The rear landing arch of a 26 kg unmanned aircraft bolts up through a thin plastic belly. This part, inside the pod, takes the bolts and spreads the landing load. It also joins the two shell halves along the belly's seam.

Datum: middle of the arch's top face; x sideways, y aft, z up. Four M5 bolts at x = ±45, y = ±8. Each runs in an 8 mm metal sleeve up to a hexagon nut, 13 across flats, whose flange seats at z = 17. The belly's inner face is about 5 up at the middle and curves up outward. A plywood frame stands at y = -42 and the firewall at y = 63. The belly has 5 mm drain holes on the seam at y = -30 and 46. Within 38 mm of the middle, stay below z = 25.

A hard touchdown pushes up with 600 N. Some petrol and water may collect. Forty a year.

The belly is too thin for 600 N, so the load must reach the frame and the firewall. A block 134 x 38 mm lies on the belly and holds the nuts; two beams, 6 mm thick, carry it between the two bulkheads.

Each beam takes 300 N on a 105 mm span, about 7.6 N·m. It is some 20 mm deep at the block, which gives roughly 19 MPa, acceptable for PA12. The beams rise to z = 32.5, outside the restricted middle.

Hexagon pockets stop the nuts turning, and 8.15 mm holes pass the sleeves, so preload stays in metal. Pockets between the bolts save weight. A strip 24 mm wide and 1.5 thick runs fore and aft over the seam, notched at both drains.

Plain pockets between the bolts would be blind, and whole beams would dam the belly outboard of them: each of these four places would trap over 10 ml of petrol. So each beam has a notch 5 mm wide and 5 high along the belly at y = -30 and 46, and each pocket a 5 mm square hole at its floor, through the wall that faces the nearer drain. The strip's own notches open toward -x only, which keeps it in one piece; on its other side a film stays, at most 1.5 deep and under 2 ml in all. At the notches the beams see some 13 MPa at most, less than at the block.

The underside follows a doubly curved shell. Sintering gives that directly, and the part is bonded in.

CAD program (CadQuery, mm):

```python
"""Rear arch block, in the aircraft's coordinates: y aft from the nose, z up from the feet.
The brief's datum lies at (0, 926, 243.5)."""

import cadquery as cq
import math

GLUE = 0.15  # bond line
THICK_PLY = 4
SLEEVE_D = 8
ANCHOR_FLANGE = (13, 2.5)
POD = [(0, 0, 328, 328, 328, 2, 2), (10, 35, 314, 348, 328, 2, 2), (28, 53, 301, 370, 328, 2, 2), (60, 68, 285, 396, 328, 2.05, 2.3),
       (110, 82, 268, 421, 328, 2.15, 2.8), (160, 92, 257, 439, 328, 2.3, 3.4), (240, 103, 250, 457, 328, 2.4, 4.2), (350, 112, 247, 471, 330, 2.6, 4.8),
       (470, 116, 247, 477, 335, 3, 5), (610, 112, 247, 473, 340, 3.7, 5), (720, 105, 247, 461, 340, 4.6, 5), (860, 93, 247, 441, 338, 5, 5), (1010, 78, 247, 418, 335, 5, 5)]
POD_LENGTH, POD_WALL = 1000, 1.8
POD_DRAFT = 2  # on belly and back, from the joint of the halves
LINING = POD_WALL + GLUE
REAR_FRAME_Y = 880
FIREWALL_Y = POD_LENGTH - 11
FLOOR_Z = 266
KEEL, DRAINS, DRAIN_D = (24, 1.5), (440, 580, 860, 896, 972), 5  # the strip that laps the belly's seam; a drain in each bay
ARCHES = ((502, 36), (926, 32))
ARCH_NUT_Z, ARCH_BLOCK, ARCH_BLOCK_X = 260.5, 38, (90, 67)  # the blocks inside the pod: seat of their nuts, length, half widths
ARCH_WEB, ARCH_BEAM_Z = 6, 276  # thickness of the beams, and their top
ARCH_BOLTS = [(x, y) for x in (-45, 45) for y in (-8, 8)]


def slab(x0, x1, y0, y1, z0, z1):
    corner = (min(x0, x1), min(y0, y1), min(z0, z1))
    return cq.Workplane("XY", origin=corner).box(abs(x1 - x0), abs(y1 - y0), abs(z1 - z0), centered=False)


def bisect(xs, x):
    """How many of the ascending xs lie at or below x."""
    return sum(v <= x for v in xs)


def eased(xs, values, x):
    """The value at x on a smooth curve that never overshoots the given ones."""
    def slope(i):
        p, q = ((values[j + 1] - values[j]) / (xs[j + 1] - xs[j]) for j in (max(i - 1, 0), min(i, len(xs) - 2)))
        return 2 * p * q / (p + q) if p * q > 0 else 0
    k = min(max(bisect(xs, x) - 1, 0), len(xs) - 2)
    h = xs[k + 1] - xs[k]
    t = (x - xs[k]) / h
    return (1 + 2 * t) * (1 - t) ** 2 * values[k] + t * (1 - t) ** 2 * h * slope(k) + t * t * (3 - 2 * t) * values[k + 1] + t * t * (t - 1) * h * slope(k + 1)


def row_at(rows, y, inset=0):
    """The row of a round-nosed body at y, or of the surface that lies inset inside it."""
    if not inset:
        roots = [math.sqrt(r[0] - rows[0][0]) for r in rows]
        return (y, *(eased(roots, [r[i] for r in rows], math.sqrt(max(y - rows[0][0], 0))) for i in range(1, 7)))
    near = [(row_at(rows, y + inset * math.sin(a)), inset * math.cos(a)) for a in (math.radians(k) for k in range(-88, 89, 4))]
    return (y, min(r[1] - w for r, w in near), max(r[2] + w for r, w in near), min(r[3] - w for r, w in near), *row_at(rows, y)[4:])


def section(row, steps=20, draft=0):
    y, half, bottom, top, mid, *powers = row
    edges = []
    for high, power in zip((top - mid, bottom - mid), powers):
        turns = [k * math.pi / 400 for k in range(401)]
        keel = math.copysign(half * math.tan(math.radians(draft)) * min(power - 2, 1), high)
        oval = [(math.copysign(abs(math.cos(t)) ** (2 / power), math.cos(t)), round(math.sin(t), 12) ** (2 / power)) for t in turns]
        fine = [cq.Vector(half * u, y, mid + (high - keel) * v + keel * (1 - abs(u))) for u, v in oval]
        run = [0]
        for a, b in zip(fine, fine[1:]):
            run.append(run[-1] + (b - a).Length)
        points = [fine[0]]
        for k in range(1, steps):
            s = run[-1] * k / steps
            i = bisect(run, s) - 1
            points.append(fine[i] + (fine[i + 1] - fine[i]) * ((s - run[i]) / (run[i + 1] - run[i])))
        points.append(fine[-1])
        ways = [cq.Vector(0, 0, math.copysign(run[-1] / steps, way * high)) for way in (1, -1)]
        edges.append(cq.Edge.makeSpline(points, tangents=ways, parameters=list(range(steps + 1)), scale=False))
    return cq.Wire.assembleEdges(edges)


def hull(rows, inset=0, count=18, steps=12, past=0, draft=0):
    """A smooth solid along y with a round nose and a square end."""
    nose, end = rows[0][0] + inset, rows[-1][0] + past
    sections = [section(row_at(rows, nose + (end - nose) * ((k + 0.6) / (count + 0.6)) ** 2, inset), steps, draft) for k in range(count + 1)]
    return cq.Workplane(obj=cq.Solid.makeLoft(sections))


def pod_body(inset=0):
    return hull(POD, inset, count=24, steps=16, past=inset, draft=POD_DRAFT)


lining_body = pod_body(LINING)
keel_body = pod_body(LINING + KEEL[1])


def pod_part(within):
    """The part of the pod's inside that lies within a solid, with a belly face of its own."""
    return cq.Workplane(obj=lining_body.val().copy()).intersect(within)


def keel(y0, y1, top=256):
    """A strip that laps the belly's seam on the inside."""
    width = KEEL[0]
    return pod_part(slab(-width / 2, width / 2, y0 + GLUE, y1 - GLUE, 230, top)).cut(keel_body)


def arch_block(y, half, top):  # joins the halves and takes the arch's bolts
    block = pod_part(slab(-half, half, y - ARCH_BLOCK / 2, y + ARCH_BLOCK / 2, 230, top))
    for way in (1, -1):
        block = block.cut(slab(-33, 33, y + way * 2, y + way * (ARCH_BLOCK / 2 - 4), ARCH_NUT_Z - 8, top))
    # what the anchor nuts and their bolts' sleeves take out of the block
    nuts = (
        cq.Workplane("XY", origin=(0, y, ARCH_NUT_Z))
        .pushPoints(ARCH_BOLTS)
        .polygon(6, (ANCHOR_FLANGE[0] + 2 * GLUE) / math.cos(math.pi / 6))
        .extrude(8)
    )
    sleeves = (
        cq.Workplane("XY", origin=(0, y, ARCH_NUT_Z))
        .pushPoints(ARCH_BOLTS)
        .circle((SLEEVE_D + GLUE) / 2)
        .extrude(-30)
    )
    return block.cut(nuts).cut(sleeves)


(y, _), half, bay = ARCHES[1], ARCH_BLOCK_X[1], (REAR_FRAME_Y + THICK_PLY, FIREWALL_Y)
drains = [at for at in DRAINS if bay[0] < at < bay[1]]

frame = arch_block(y, half, FLOOR_Z)
for side in (1, -1):
    frame = frame.union(pod_part(slab(side * (half - ARCH_WEB), side * half, bay[0] + GLUE, bay[1] - GLUE, 230, ARCH_BEAM_Z)))
frame = frame.union(keel(bay[0], y - ARCH_BLOCK / 2 + 1)).union(keel(y + ARCH_BLOCK / 2 - 1, bay[1]))

for at in drains:  # notches that let the belly drain past the strip
    frame = frame.cut(slab(-KEEL[0], 3, at - DRAIN_D / 2, at + DRAIN_D / 2, 240, 256))

raised_body = lining_body.translate((0, 0, DRAIN_D))
for side in (1, -1):  # notches that follow the belly let it drain past the beams
    for at in drains:
        notch = slab(side * (half - ARCH_WEB - 1), side * (half + 1), at - DRAIN_D / 2, at + DRAIN_D / 2, 230, ARCH_BEAM_Z)
        frame = frame.cut(notch.cut(raised_body))

for way in (1, -1):  # each pocket drains at its floor, through the block's outer wall
    frame = frame.cut(slab(-DRAIN_D / 2, DRAIN_D / 2, y + way * (ARCH_BLOCK / 2 - 5), y + way * (ARCH_BLOCK / 2 + 1), ARCH_NUT_Z - 8, ARCH_NUT_Z - 8 + DRAIN_D))

result = frame
```
